The padded back of a salon chair has a welded frame with two curved rails, one above the other. I need the short strut that joins them, used six times in each frame, so 9,000 a year.

Both rails are steel, 25 mm square with corners rounded to a 2 mm radius, with level faces towards each other. Take the middle of the lower rail's upper face as the datum. The middle of the upper rail's lower face is 61.5 mm higher and 33 mm further out. The strut is welded to both faces.

The worst load is a push on the top of the back. If the two rear struts took all of it, each would see 60 N m of bending at its foot, so design for that. Polyurethane foam is moulded round the frame afterwards, and nothing shows.

The strut leans atan(33 / 61.5) = 28° and has to end on two level faces. I use square tube in S355 steel, 15 mm with a 2 mm wall, sawn at that angle at both ends. The cuts are parallel, so the saw keeps one setting and the strut fits either way up. Its length along the axis is 69.8 mm.

The tube's section modulus is about 377 mm³, so 60 N m gives 159 MPa, less than half the yield of 355 MPa. The welds at the foot are the place to watch in a load test.

Cut at an angle, the 15 mm tube covers 17 mm of the rail's 25 mm width. The rail's rounded corners leave 21 mm of that width flat, so there is 2 mm of flat on either side for a fillet weld with a 2 mm leg, the same as the tube's wall. Sawn tube needs no tooling, and no coating is called for inside the foam.

CAD program (CadQuery, mm):

```python
"""Post, drawn upright along Z from the datum, with slanted ends; in the frame it leans 28 degrees toward +X, which is outward, and its ends lie level."""

import math
import cadquery as cq

BOARD_Z = 405
BRACKET_H = 104
SADDLE_T = 8
PLATE_T = 10
RAIL = 25
RAIL_CORNER = 2
LOWER_R = 274
UPPER_R = 307
UPPER_Z = 626
POST = 15
POST_WALL = 2
SADDLE_Z = BOARD_Z + BRACKET_H
LOWER_Z = SADDLE_Z + SADDLE_T + PLATE_T + RAIL / 2

POST_SPAN = (UPPER_R - LOWER_R, UPPER_Z - LOWER_Z - RAIL)  # outward, upward

length, lean = math.hypot(*POST_SPAN), math.atan2(*POST_SPAN)
rise = POST * math.tan(lean)

# the slanted ends, drawn wider than the tube
ends = (
    cq.Workplane("XZ")
    .polyline([(-POST, -rise), (POST, rise), (POST, length + rise), (-POST, length - rise)])
    .close()
    .extrude(POST, both=True)
)

result = (
    cq.Workplane("XY")
    .rect(POST, POST)
    .extrude(2 * length, both=True)
    .edges("|Z")
    .fillet(RAIL_CORNER)
    .faces(">Z")
    .workplane(centerOption="CenterOfBoundBox")
    .rect(POST - 2 * POST_WALL, POST - 2 * POST_WALL)
    .cutThruAll()
    .intersect(ends)
)
```
